A monitor bolts to this piece, which turns it between landscape and portrait at the end of a desk arm. Datum: the screen's flat back and the centre of its hole pattern. It must suit VESA squares of 75 and 100 mm with M4 screws, whose 13.5 mm heads are tightened by hand from behind. It turns on a fixed 10 mm shoulder in the centre. A friction washer 26 mm across lies behind it. In front, between it and the screen, come disc springs 2 mm high in all and 20 mm across, then a rivet head 2.5 mm thick and 21 mm across. The springs press with 650 N. The screen weighs 88 N, with its centre 40 mm in front of its back, and must not rock on the washer. Indoor use; 50,000 a year.

Springs and rivet head need 4.5 mm between plate and screen, so the centre is dished by 6 mm, which leaves 1.5 mm clear. The dish also stiffens the sheet.

It is pressed from 2.5 mm S355: blanked oversize, dished, then trimmed and pierced, so that forming does not move the holes. Powder coat finishes it.

The outline is a cross with an arm to each corner, 117 mm square over the tips, and each arm has two 5 mm holes, one for each pattern. The dish ends about 46 mm from the centre. The 75 mm square's holes are at 53 mm, so even there the 13.5 mm heads sit on flat metal.

The screen tips the plate with 88 N × 48.5 mm = 4.3 N m about the washer's face. The springs resist with 650 N × 13 mm = 8.5 N m, so the plate stays down. The central hole is 10.2 mm, a running fit on the shoulder.

CAD program (OpenSCAD, mm):

```openscad
// Screen plate.

$fn = 96;

SHOULDER_D = 10;
VESA = [100, 75];  // VESA MIS-D 100 and 75, for M4
VESA_HOLE = 5;
PLATE_T = 2.5;
DISH = 6;
TIP_R = 8.5;
WAIST = 25.5;
WAIST_R = 16;
DISH_LINE = [[0, -DISH], [24, -DISH], [37.5, -3.5], [43.5, 0], [90, 0]];
DISH_R = 8;

function unit(v) = v / norm(v);
function xy(p) = [p[0], p[1]];
function heading(v) = atan2(v[1], v[0]);

// The points of an arc that rounds the corner at a point.
function rounded(before, at, after, radius) =
    let (
        back = unit(before - at),
        ahead = unit(after - at),
        half = acos(back * ahead) / 2,
        centre = at + unit(back + ahead) * radius / sin(half),
        start = heading(at + back * radius / tan(half) - centre),
        sweep = sign(cross(-back, ahead)) * (180 - 2 * half),
        steps = ceil(abs(sweep) * $fn / 360)
    )
    [for (i = [0:steps]) let (a = start + sweep * i / steps) centre + radius * [cos(a), sin(a)]];

// A polygon of [x, y] or [x, y, corner radius].
module outline(points) {
    n = len(points);
    polygon([
        for (i = [0:n - 1])
            let (p = points[i])
            each len(p) == 3
                ? rounded(xy(points[(i + n - 1) % n]), xy(p), xy(points[(i + 1) % n]), p[2])
                : [p]
    ]);
}

function rotated(x, z, angle) = [x * cos(angle) - z * sin(angle), x * sin(angle) + z * cos(angle)];

function corners(square) = [for (c = [[1, 1], [-1, 1], [-1, -1], [1, -1]]) c * square / 2];

PLATE_HOLES = [
    [SHOULDER_D + 0.2, [0, 0]],
    for (square = VESA, at = corners(square)) [VESA_HOLE, at]
];

// The plate's four arms, round about the outer holes.
module cross() {
    hole = [VESA[0] / 2, VESA[0] / 2];
    flank = hole - [WAIST, 0];
    angle = heading(flank) - asin(TIP_R / norm(flank));
    tip = hole + rotated(TIP_R * tan((135 - angle) / 2), -TIP_R, angle);
    arm = [
        [WAIST, 0, WAIST_R],
        [tip[0], tip[1], TIP_R - 0.1],
        [tip[1], tip[0], TIP_R - 0.1]
    ];
    outline([
        for (k = [0:3], p = arm)
            let (q = rotated(p[0], p[1], 90 * k))
            [q[0], q[1], p[2]]
    ]);
}

module dished_disc() {
    last = len(DISH_LINE) - 1;
    top = [
        DISH_LINE[0],
        for (i = [1:last - 1]) [DISH_LINE[i][0], DISH_LINE[i][1], DISH_R],
        DISH_LINE[last]
    ];
    under = [
        [DISH_LINE[last][0], -PLATE_T],
        for (i = [last - 1:-1:1])
            let (
                p = DISH_LINE[i],
                before = heading(p - DISH_LINE[i - 1]),
                after = heading(DISH_LINE[i + 1] - p),
                middle = (before + after) / 2,
                reach = PLATE_T / cos((after - before) / 2)
            )
            [p[0] + reach * sin(middle), p[1] - reach * cos(middle), DISH_R + sign(after - before) * PLATE_T],
        [0, -DISH - PLATE_T]
    ];
    rotate_extrude($fn = 180)
        outline(concat(top, under), $fn = 96);
}

module arms() {
    difference() {
        cross();
        for (hole = PLATE_HOLES)
            translate(hole[1])
                circle(d = hole[0]);
    }
}

module plate() {
    intersection() {
        dished_disc();
        linear_extrude(4 * DISH, center = true)
            arms();
    }
}

plate();
```
